This part carries everything on a small quadcopter; 10,000 a year. The datum is the centre of its upper face, x to the left, y to the rear, in mm.
- Motors on top at (±57, ±44.5): feet 13.6 across, four M2 screws on a 9 circle. A shaft end with a 4 mm clip on it reaches 1.7 below each foot.
- Three 1.1 wires side by side go down 6.2 from each motor's axis, at 145° from +x (front left) and 195° (rear left), mirrored on the right. The motor screws lie at 45° to them. Under the plate the wires turn along the arm, to a tape at (±33, ±32.4).
- Video unit above and electronics below: M2 on a 25.5 square. The unit's cooling fins face down and need air.
- Antenna posts: M2 at (±10, 35.2).
- Camera cheeks: 2 mm screws at (±12.2, −47.5) and (±11, −29.7).
- With the middle held, 100 N on any arm's end leaves no bend.
- The works cannot cut carbon laminate.

The 100 N load decides the material and the arms. With carbon laminate ruled out, I take 2.5 mm aluminium 7075-T6 sheet, which yields near 500 MPa. The outline is routed in one piece, so there are no arm joints and no press tool to pay for.

Each arm narrows to about 9 mm. For a load on the pad's outer edge, the weakest section is a little further in, 10.7 mm wide and 45.2 mm from that edge: 500 x 10.7 x 2.5² / 6 / 45.2 = 123 N. Sheet may be at its guaranteed minimum, about 470 MPa, and also 0.1 mm thin: 470 x 10.7 x 2.4² / 6 / 45.2 = 107 N. That is still close, so this needs a test. Arms 1.5 mm narrower would hold 106 N in usual sheet, but in the thin, weak sheet only 470 x 8.75 x 2.4² / 6 / 42.9 = 92 N, which misses the load by 8%. Pads 20 mm across leave a 3.2 mm rim round the motor feet, and 12 mm fillets lead the arms into them.

A 4.8 mm hole clears each shaft clip. A 4 mm square hole with rounded corners passes the three wires, which are 3.4 mm wide together. The wires bend round its lower edge: chafed through on a raw one, they would short on the plate and stop a motor in flight. So both edges of each wire hole have a 0.3 mm bevel, and the plate is turned over once for the lower ones. A 17 x 24 mm window opens the plate under the fins, and two 14 mm round windows save about 1 g each. All screw holes are 2.2 mm.

The model, in CadQuery:

```python
"""Frame plate."""

from math import asin, atan2, cos, degrees, radians, sin
import cadquery as cq

SIDES = (1, -1)
CORNERS = [(1, -1), (-1, -1), (-1, 1), (1, 1)]  # front left, front right, rear right, rear left
M2_CLEAR = 2.2
STACK_PITCH = 25.5  # the usual square of video units and control boards
STACK = [(sx * STACK_PITCH / 2, sy * STACK_PITCH / 2) for sx, sy in CORNERS]
MOTOR_X, MOTOR_Y = 57, 44.5
PLATE_T, PLATE_BEVEL, PAD_D, PAD_BLEND = 2.5, 0.25, 20, 12
ARM_INNER = [(15.2, 15.9), (34, 28.6), (54, 36.6)]  # three points of the arm's edge toward the waist
ARM_OUTER = [(14, 32.1), (32, 37.9), (50, 46.8)]  # leaves 9 mm at the narrowest, to bear 100 N on the arm's end
WAIST = [(15.2, 8.5), (13, 5)]
NOSE_X, NOSE_Y, NOSE_HOLLOW, NOSE_R, NOTCH_R = 16.3, -51.3, 2, 3, 2
TAIL_X, TAIL_Y, TAIL_R = 14.8, 40.2, 4.5
WINDOW_D, WINDOW_YS = 14, (-30.5, 28)
AIR_WINDOW, AIR_WINDOW_R = (17, 24), 4  # under the transmitter's fins
SHAFT_HOLE_D = 4.8
WIRE_HOLE, WIRE_BEVEL = 4, 0.3
WIRE_DROP = 6.2
FOOT_TURN = {-1: 145, 1: 195}  # the way that the wires leave a left motor's foot, front and rear
MOTOR_PCD = 9  # four M2 screws, the usual pattern of this size
PIVOT_Y = -41.7
CAM_W = 20
CHEEK_T = 2
CHEEK_FOOT_D = 4.4
CHEEK_FEET = [((CHEEK_FOOT_D - CHEEK_T) / 2, -5.8), (0, 12)]  # a screw ahead of the pivot, set out to clear the camera, and one behind it
CHEEK_X = (CAM_W + CHEEK_T) / 2
POST_X = 10
POST_Y = 35.2
TAPE_AT = (33, 32.4)


def polar(r, angle):
    return r * cos(radians(angle)), r * sin(radians(angle))


def nearest(x, y):
    return cq.selectors.NearestToPointSelector((x, y, 0))


def wire_angle(sx, sy):
    """Where a motor's wires leave its foot: between two lobes, toward the arm."""
    return FOOT_TURN[sy] if sx > 0 else 180 - FOOT_TURN[sy]


def around_motor(sx, sy, r, turn=0):
    x, y = polar(r, wire_angle(sx, sy) + turn)
    return sx * MOTOR_X + x, sy * MOTOR_Y + y


def wire_drop(sx, sy):
    """Where the wires pass the plate; x points along the arm's underside."""
    x, y = around_motor(sx, sy, WIRE_DROP)
    angle = degrees(atan2(sy * TAPE_AT[1] - y, sx * TAPE_AT[0] - x))
    return cq.Location((x, y, 0), (0, 0, 1), angle)


WIRE_HOLES = [wire_drop(sx, sy) * cq.Location((WIRE_HOLE / 2 - 0.7, 0, 0)) for sx, sy in CORNERS]
MOTOR_SCREWS = [around_motor(sx, sy, MOTOR_PCD / 2, 45 + 90 * k) for sx, sy in CORNERS for k in range(4)]
STANDOFFS = [(s * POST_X, POST_Y) for s in SIDES]
CHEEK_SCREWS = [(s * (CHEEK_X + x), PIVOT_Y + y) for s in SIDES for x, y in CHEEK_FEET]


def half_outline():
    front = lambda points: [(x, -y) for x, y in points]
    nose, notch, tail = (NOSE_X, NOSE_Y), front(ARM_OUTER)[0], (TAIL_X, TAIL_Y)
    tail_notch = (TAIL_X, ARM_OUTER[0][1])
    hollow_r = (NOSE_X**2 + NOSE_HOLLOW**2) / (2 * NOSE_HOLLOW)
    half_angle = asin(NOSE_X / hollow_r) / 2
    hollow_y = NOSE_Y + NOSE_HOLLOW
    hollow_mid = (hollow_r * sin(half_angle), hollow_y - hollow_r * (1 - cos(half_angle)))
    profile = (
        cq.Workplane("XY")
        .moveTo(0, hollow_y)
        .threePointArc(hollow_mid, nose)
        .lineTo(*notch)
        .threePointArc(*front(ARM_OUTER)[1:])
        .lineTo(*front(ARM_INNER)[-1])
        .threePointArc(*front(ARM_INNER)[1::-1])
        .polyline([*front(WAIST), *WAIST[::-1], ARM_INNER[0]], includeCurrent=True)
        .threePointArc(*ARM_INNER[1:])
        .lineTo(*ARM_OUTER[-1])
        .threePointArc(ARM_OUTER[1], tail_notch)
        .lineTo(*tail)
        .lineTo(0, TAIL_Y)
        .close()
    )
    outline = (
        cq.Sketch()
        .face(profile.val())
        .push([(MOTOR_X, MOTOR_Y), (MOTOR_X, -MOTOR_Y)])
        .circle(PAD_D / 2)
        .reset()
        .clean()
    )
    for sy in SIDES:
        for x, y in (ARM_INNER[-1], ARM_OUTER[-1]):
            outline = outline.vertices(nearest(x, sy * y)).fillet(PAD_BLEND).reset()
        for x, y in (*WAIST, ARM_INNER[0]):
            outline = outline.vertices(nearest(x, sy * y)).fillet(NOSE_R).reset()
    for corner, radius in ((nose, NOSE_R), (notch, NOTCH_R), (tail_notch, NOTCH_R), (tail, TAIL_R)):
        outline = outline.vertices(nearest(*corner)).fillet(radius).reset()
    return outline


def make_frame_plate():
    plate = (
        cq.Workplane("XY")
        .placeSketch(half_outline())
        .extrude(-PLATE_T)
        .mirror("YZ", union=True)
        .pushPoints([(0, y) for y in WINDOW_YS])
        .hole(WINDOW_D)
        .faces(">Z")
        .edges()
        .chamfer(PLATE_BEVEL)
    )
    air_window = cq.Sketch().rect(*AIR_WINDOW).vertices().fillet(AIR_WINDOW_R).reset()
    wire_holes = cq.Sketch().push(WIRE_HOLES).rect(WIRE_HOLE, WIRE_HOLE).reset().vertices().fillet(0.8).reset()
    plate = plate.cut(cq.Workplane("XY").placeSketch(air_window, wire_holes).extrude(-PLATE_T))

    centres = [cq.Vector(*hole.toTuple()[0]) for hole in WIRE_HOLES]
    return (
        plate.faces("|Z")
        .edges()
        .filter(lambda e: any((e.positionAt(0.5) - c).Length < WIRE_HOLE for c in centres))
        .chamfer(WIRE_BEVEL)  # the motor wires bend round these edges
        .rarray(2 * MOTOR_X, 2 * MOTOR_Y, 2, 2)
        .hole(SHAFT_HOLE_D)
        .pushPoints([*MOTOR_SCREWS, *STACK, *STANDOFFS, *CHEEK_SCREWS])
        .hole(M2_CLEAR)
    )


result = make_frame_plate()
```
